- Two uses in one pallet lift. Four pieces cap the guide posts and end the deck's upward travel. A fifth is the flag that a turntable's zero switch senses.
- On a post: 20 diameter, with an M6 thread in its end. A rubber ring, 20.5 x 26 x 3, is glued under the cap and meets the deck.
- The cap stands inside a bore of 28 in the moving deck. Lowered, the turntable's plate comes down to 13 above the post's end.
- As a flag: held by an M6 screw under that plate. An inductive switch, 8 in diameter with a range of 4, has its face 7.5 below the plate. The flag turns with the plate, 182 from the turntable's axis. The posts stand 173 from it, so the flag passes over their caps.
- The drive can squeeze the rubber by 0.6 at most.
- 1,500 a year, indoors.

One disc can serve both uses if its thickness suits them. As a flag it must be thicker than 3.5, or the switch's range of 4 doesn't reach it. If the turntable turns while lowered, the flag passes over the caps on the posts, so twice the thickness must stay below 13. At 5 mm the switch has a gap of 2.5, and the lowered plate passes 8 above the caps, and the flag 3.

The diameter of 26 matches the rubber ring, backs it fully, and leaves 1 mm all round in the deck's bore. The M6 screw is countersunk, so nothing stands above the disc. The sink takes 3.45 of the thickness.

The switch needs steel and the load is small, so mild steel S235 will do. At 1,500 a year the cap is turned and bored from bar, with 0.3 chamfers, then tumbled and zinc plated.

The part in OpenSCAD (millimetres):

```openscad
// Stop cap. Ends the lift's travel on a post; one more is the turntable's zero flag.

$fn = 96;

CAP_D = 26;
CAP_T = 5;
CAP_EDGE = 0.3;
SCREW_D = 6;
CLEAR = 6.6;

// Countersink for an ISO 10642 head.
function sink_d(d) = round((2.24 * d + 0.1) * 10) / 10;

// Rows of a plain diameter with both ends chamfered; a negative edge opens a bore's mouths.
function plain(diameter, z0, z1, edge) = [
    [diameter - 2 * edge, z0],
    [diameter, z0 + abs(edge)],
    [diameter, z1 - abs(edge)],
    [diameter - 2 * edge, z1]
];

// The half section of a turned piece from its [diameter, z] rows, both listed with z rising.
module half_section(outside, inside) {
    inside_down = [for (i = [len(inside) - 1 : -1 : 0]) inside[i]];
    polygon([for (row = concat(outside, inside_down)) [row[0] / 2, row[1]]]);
}

CAP_OUTSIDE = plain(CAP_D, 0, CAP_T, CAP_EDGE);
CAP_INSIDE = [
    [CLEAR, 0],
    [CLEAR, CAP_T - (sink_d(SCREW_D) - CLEAR) / 2],
    [sink_d(SCREW_D), CAP_T]
];

module cap() {
    rotate_extrude()
        half_section(CAP_OUTSIDE, CAP_INSIDE);
}

cap();
```
